- Closes the gap between a cable socket and its plug against dust, and damps rattle. Water needn't be kept out.
- Datum: the socket's front face, on the axis.
- Seat: a groove of ⌀15.0 mm in the metal shell, from 12.1 to 14 mm. In front is a nose of ⌀15.8 mm, behind a shoulder of ⌀19.2 mm.
- A slot 3.1 mm wide crosses the groove; a moving latch passes through it, its top 7.2 mm from the axis.
- Fitting: from the front, over a rib 8.5 mm and a catch 8.8 mm from the axis.
- Plug: a bore of 15.9 to 16 mm passes over the ring's front part; its rim stops 12.8 mm back.
- Mated by hand 1,000 times, -20 to +60 °C.
- Number needed: 200,000 a year.

It has to stretch over the catch and then hold itself, so it is nitrile rubber, compression moulded. The mould parts round the rim, off the sealing face.

The bore is 14.6 mm, so the ring sits in the groove with 2.7% stretch and bridges the latch slot without glue.

The section has two steps. A lip 0.7 mm wide and 15.9 mm across enters the plug's bore. Behind it a flange of 18.4 mm, 1.2 mm thick, meets the rim at 12.8 mm. The flange stays inside the 19.2 mm shoulder, which shields it. Its outer edges are rounded, and so is the lip's front edge, to lead the plug on.

The weak point is the lip: stretched on the shell it grows to about 16.3 mm, wider than the plug's bore. Mating force has to be tested, and the lip cut back if it is too high.

The model, in OpenSCAD:

```openscad
/*
Sealing ring, round the y axis. y = 0 is the ring's own front face, 12.1 mm behind the socket's; y runs to the back.
*/

$fn = 96;

RING_Y = 12.1;
SHOULDER_Y = 14;
GROOVE_R = 7.5;  // seat of the ring
RING_R = 9.2;
RING_LIP_R = 7.95;
RING_LIP_W = 0.7;
RING_BORE_R = GROOVE_R - 0.2;  // it holds by its own stretch
RING_FILLET = 0.55;
LIP_FILLET = 0.4;

width = SHOULDER_Y - RING_Y;

// points of a quarter circle, counterclockwise from angle start
function quarter(centre, r, start) =
    let (steps = $fn / 4)
    [for (i = [0 : steps])
        let (a = start + 90 * i / steps)
        centre + r * [cos(a), sin(a)]];

// x is the radius, y runs along the axis
module section() {
    polygon(concat(
        [[RING_BORE_R, 0]],
        quarter([RING_LIP_R - LIP_FILLET, LIP_FILLET], LIP_FILLET, -90),
        [[RING_LIP_R, RING_LIP_W]],
        quarter([RING_R - RING_FILLET, RING_LIP_W + RING_FILLET], RING_FILLET, -90),
        quarter([RING_R - RING_FILLET, width - RING_FILLET], RING_FILLET, 0),
        [[RING_BORE_R, width]]
    ));
}

module ring() {
    rotate([-90, 0, 0])
        rotate_extrude()
            section();
}

ring();
```
